Fitters must change the bit of an automatic screwdriver by hand, without tools. This is the rotating part that drives the bit. Datum: z = 0 at the lower face of the spindle bearing.

- Bearing above: 688, bore 8 mm, 5 mm high, inner ring 10.6 mm outside. It takes the bit's upward push, about 52 N in use.
- Coupling: bore 8 mm, from z = 11; the shaft may enter 10 mm. Set screw at z = 14.5.
- Bit: shank 3.98 mm, top end at z = -17. The top 5 mm is a half-moon; a groove for a 2.5 mm ball lies 9 mm below the top.
- Release collar: bore 8 mm, slides 3 mm up, held below by a DIN 6799 size 6 clip. Its spring, 10 mm outside, pushes up against this part at z = -5.
- Torque: 0.75 N m in use, 2.2 N m peak, at up to 1,000 rpm.

Yearly need: 300.

Bits, ball and collar all rub on this part, so it is turned from 420 stainless and hardened to about 50 HRC. The journal is ground afterwards.

The bit enters a 4.1 mm bore, 11.3 mm deep. Above it a cross slot, milled in to the axis, leaves a flat floor that drives the half-moon, and its upper end takes the push. This half-round is the weakest section: with a radius of 3.95 mm, 2.2 N m gives about 2.86 x 2,200 / 61.6 = 102 MPa, low for this steel.

The ball sits in a 2.6 mm side hole whose cone leaves lips, so it can't fall into the empty bore. The body is 7.9 mm, 0.1 mm under the collar's bore, with a groove for the clip. A 12 mm flange stops spring and collar.

A 10.4 mm shoulder bears on the inner ring only. The journal is 8.006 mm in the bearing and 7.98 mm in the coupling, with a flat for the set screw.

The part in OpenSCAD (millimetres):

```openscad
// Bit holder.
// A hardened quick-change chuck: the floor of a cross slot drives the bit's half-moon tail,
// and a ball keeps the bit in. Its shoulder passes the thrust to the 688 bearing.

$fn = 96;
eps = 0.01;

LEAD_IN = 0.4;
JOURNAL_GRIP = 0.006;
SHAFT_FLAT = 3.5;
BIT_TAIL = 5;
BIT_GROOVE = 9;
BIT_BORE = 4.1;
CHUCK_L = 33;
CHUCK_D = 12;
CHUCK_BODY = 8;
CHUCK_FLANGE = 5;
CHUCK_FLAT = 9;
BIT_GRIP = 16;
BIT_SEAT = BIT_GRIP - BIT_TAIL + 0.3;  // depth of the round bore
CHUCK_PLAY = 0.1;                      // the collar's play
TAIL_SLOT = 5.556;
BALL_HOLE = [2.6, 2];                  // diameter, depth
CLIP_GROOVE = [6, 1.2, 0.8];           // root diameter, distance from the end, width
BALL_Z = BIT_GRIP - BIT_GROOVE - CHUCK_L;

// ground: tight in the bearing, free in the coupling
JOURNAL = [
    [4 + JOURNAL_GRIP / 2, 0],
    [4 + JOURNAL_GRIP / 2, 5],
    [3.99, 6],
    [3.99, 20 - LEAD_IN],
    [3.99 - LEAD_IN, 20]
];

r = CHUCK_D / 2;
body = (CHUCK_BODY - CHUCK_PLAY) / 2;
shoulder = 5.2;
journal = JOURNAL[len(JOURNAL) - 1][1];
root = CLIP_GROOVE[0] / 2;
low = CLIP_GROOVE[1] - CHUCK_L;
high = CLIP_GROOVE[1] + CLIP_GROOVE[2] - CHUCK_L;
tail = BIT_GRIP - CHUCK_L;

// A drilled hole with its point, going up from z = 0.
module drill(d, depth) {
    rotate_extrude()
        polygon([
            [0, -eps],
            [d / 2, -eps],
            [d / 2, depth],
            [0, depth + d / 2 / tan(59)]
        ]);
}

// A reamed or bored fit with its lead-in, going up from z = 0.
module seat(d, depth) {
    rotate_extrude()
        polygon([
            [0, -eps],
            [d / 2 + LEAD_IN + eps, -eps],
            [d / 2, LEAD_IN],
            [d / 2, depth],
            [0, depth]
        ]);
}

module turned_body() {
    rotate_extrude()
        polygon(concat(
            [
                [0, -CHUCK_L],
                [body - LEAD_IN, -CHUCK_L],
                [body, LEAD_IN - CHUCK_L],
                [body, low],
                [root, low],
                [root, high],
                [body, high],
                [body, -CHUCK_FLANGE],
                [r, -CHUCK_FLANGE],
                [r, -1],
                [shoulder, -1],
                [shoulder, 0]
            ],
            JOURNAL,
            [[0, journal]]
        ));
}

module bit_holder() {
    difference() {
        turned_body();

        translate([0, 0, -CHUCK_L])
            seat(BIT_BORE, BIT_SEAT);

        // cross slot for the bit's tail
        translate([-4, -4, tail - TAIL_SLOT])
            cube([8, 4, TAIL_SLOT]);

        // ball hole
        translate([0, body, BALL_Z])
            rotate([90, 0, 0])
                drill(BALL_HOLE[0], BALL_HOLE[1]);

        // flat for the coupling's set screw
        translate([-4, -4, journal - CHUCK_FLAT])
            cube([8, 4 - SHAFT_FLAT, CHUCK_FLAT + eps]);
    }
}

bit_holder();
```
